Bearing and gear housing of a valve actuator. Datum: the shaft axis, and the underside of the 5 mm insulating sheet it stands on.
- Bearings 25 x 37 x 7, lower faces at −8 and 22; a 0.5 shim under the lower one; a 1.5 wave washer on the upper one; a retaining plate, 53 across, at 30.5 on three M4 screws, radius 22.5.
- Below: a hot 46 mm hole down to −13; dowels of 5 at (−29, 0), (52, 0); M6 threads at (−18, ±47), (24, ±23), for screws that come down through the motor plate; a screw head up to height 10 at (15.4, −31.8).
- Gear at 45 to 53: radius 39.2 between 104° and 256°, 26.6 on the far side. Pinion 20.8 across at (−48, 0).
- Stops for 10 N·m: an 8 mm pin at radius 31, 97°; an M6 screw at height 49, square to the −25° line at radius 22.
- Motor plate at 57: dowels (−80, ±24), M5 screws (−62, ±44).
- Air, 7 bar, through (38, 0), sealed by 5 x 2 O-rings: one sunk in this part's top, one in the top of the insulating sheet.

Everything here hangs on the shaft axis, so the bearings come first. One 37 mm bore runs from the gear room down to −8.5 and takes both, cut in one set-up with the gear dowel holes. A lip with a 32 mm hole carries shim and lower bearing.

That bearing sits in a 44 mm boss reaching to −12, close to the load. The boss has 1 mm of air all round in the hot hole.

The material is aluminium 6061-T6, milled from plate and painted. The foot reaches back only to x −35. The motor end, to x −92, starts at height 11 and overhangs, which keeps the contact with the hot side small.

The gear room is 26.5 deep. Its 27.5 radius on the far side clears the gear by 0.9 mm. The stop pin is pressed 16 deep, since 10 N·m at 31 mm pushes it with 320 N. The M6 stop screw enters through the slanted flank, where it can be set from outside. A niche leaves room for the screw head below.

The model, in build123d:

```python
"""Actuator housing."""

from math import acos, asin, atan2, cos, degrees, hypot, radians, sin
from build123d import *

SWING = 70
AIR_D = 5
TRANSFER_D, TRANSFER_H = 9, 1.5  # seat of an air transfer O-ring
FLANK_ANGLE = 56
FLANK_OUT = 41


def flank(y, r):
    """The circle that touches the actuator's slanted flank."""
    return (FLANK_OUT - r - abs(y) * sin(radians(FLANK_ANGLE))) / cos(radians(FLANK_ANGLE)), y, r


def both_sides(half):
    return half + [(x, -y, *rest) for x, y, *rest in reversed(half)]


CASE = both_sides([(-68, -31, 24), flank(-20, 35), flank(-10, 14)])
EAR_X, EAR_Y, EAR_R = 57, 12, 10
DRIVE = both_sides([*CASE[:2], flank(-30.5, -8.5), (EAR_X, -EAR_Y, EAR_R)])
FOOT = both_sides([(-27, -25, 8), (-20, -49, 6), *DRIVE[1:4]])
HOUSING_H = 57
FOOT_H = 11
CLAMP_AT = (35, -5)
CLAMP_ROOM = (12, 12.5)
BOSS_D, BOSS_L, LIP_D = 44, 12, 32
BARRIER_T = 5
SHIM_T = 0.5  # under the lower bearing, picked to set the shaft's height
BEARING_D = 37
BEARING_Z = (-8, 22)
GEAR_FLOOR = 30.5
RETAINER_SCREW_R = 22.5
GEAR_ROOM = [(0, 0, 27.5), (-13, 34, 8.5), (-50, 20, 16), (-50, -20, 16), (-13, -34, 8.5)]
MOUNT_SCREWS = both_sides([(-18, -47), (24, -23)])
ADAPTER_SCREWS = both_sides([(-62, -44)])
AIR_DROP = (38, 0)
DOWEL_D = 5
DOWEL_DEPTH = 8
FOOT_DOWELS, GEAR_DOWELS = [(-29, 0), (52, 0)], [(-80, -24), (-80, 24)]
STOP_D, STOP_DEPTH, STOP_R, TIGHT = 8, 16, 31, 0.02
TAIL_ANGLE = -25
CENTRING_R = 22
SECTOR_Z = 45
SECTOR_T = 8
SECTOR_SPARE = 5.6
FLANKS = [Rot(0, 0, -FLANK_ANGLE), Rot(0, 0, FLANK_ANGLE)]
CLAMP = FLANKS[0] * Pos(CLAMP_AT)
RETAINER_SCREWS = PolarLocations(RETAINER_SCREW_R, 3, 60).locations
SECTOR_EDGES = 180 - SECTOR_SPARE, 180 + SWING + SECTOR_SPARE
STOP = Rot(0, 0, SECTOR_EDGES[0] - SWING - degrees(asin(STOP_D / 2 / STOP_R))) * Pos(STOP_R, 0)
CENTRING = Rot(0, 0, TAIL_ANGLE) * Pos(CENTRING_R, 0, SECTOR_Z + SECTOR_T / 2) * Rot(-90, 0, 0)
DOWN = (Align.CENTER, Align.CENTER, Align.MAX)
CLEAR = {3: 3.4, 4: 4.5, 5: 5.5, 6: 6.6, 8: 9}


def belt(circles, grow=0):
    """The face inside a belt that runs anticlockwise round the circles."""
    spans = []
    for (x0, y0, r0), (x1, y1, r1) in zip(circles, circles[1:] + circles[:1]):
        angle = atan2(y1 - y0, x1 - x0) - acos((r0 - r1) / hypot(x1 - x0, y1 - y0))
        out = Vector(cos(angle), sin(angle))
        spans.append((Vector(x0, y0) + out * (r0 + grow), Vector(x1, y1) + out * (r1 + grow)))
    edges = []
    for (start, end), (onward, _) in zip(spans, spans[1:] + spans[:1]):
        edges += [Edge.make_line(start, end), Edge.make_tangent_arc(end, end - start, onward)]
    return Face(Wire(edges))


def bores(level, places, d, depth):
    """Holes that go down from a height or plane, or up if the depth is negative."""
    plane = level if isinstance(level, Plane) else Plane.XY.offset(level)
    hole = Solid.make_cylinder(d / 2, abs(depth), Plane.XY.offset(min(0, -depth)))
    return [plane.location * (at if isinstance(at, Location) else Pos(at)) * hole for at in places]


def niche():
    with BuildSketch() as room:
        with Locations(CLAMP * Pos(CLAMP_ROOM[0] / 2, 0)):
            SlotOverall(2 * CLAMP_ROOM[0], CLAMP_ROOM[0])
    return room.face()


with BuildPart() as housing:
    extrude(Pos(0, 0, BARRIER_T) * belt(FOOT), FOOT_H - BARRIER_T)
    extrude(Pos(0, 0, FOOT_H) * belt(DRIVE), HOUSING_H - FOOT_H)
    with Locations((0, 0, BARRIER_T)):
        Cylinder(BOSS_D / 2, BARRIER_T + BOSS_L, align=DOWN)
    extrude(Pos(0, 0, GEAR_FLOOR) * belt(GEAR_ROOM), HOUSING_H, mode=Mode.SUBTRACT)
    extrude(niche(), CLAMP_ROOM[1], dir=(0, 0, 1), mode=Mode.SUBTRACT)
    for holes in [
        (GEAR_FLOOR, [(0, 0)], BEARING_D, GEAR_FLOOR - BEARING_Z[0] + SHIM_T),
        (0, [(0, 0)], LIP_D, BOSS_L),
        (BARRIER_T, FOOT_DOWELS, DOWEL_D + 0.05, -DOWEL_DEPTH),
        (0, [CENTRING], 6, -FLANK_OUT),
        (GEAR_FLOOR, RETAINER_SCREWS, 4, 8),
        (GEAR_FLOOR, [STOP], STOP_D - TIGHT, STOP_DEPTH + 1),
        (HOUSING_H, GEAR_DOWELS, DOWEL_D - TIGHT, DOWEL_DEPTH + 1),
        (HOUSING_H, MOUNT_SCREWS, CLEAR[6], HOUSING_H),
        (HOUSING_H, ADAPTER_SCREWS, 5, 12),
        (HOUSING_H, [AIR_DROP], AIR_D, HOUSING_H),
        (HOUSING_H, [AIR_DROP], TRANSFER_D, TRANSFER_H),
    ]:
        add(bores(*holes), mode=Mode.SUBTRACT)

result = housing.part
```
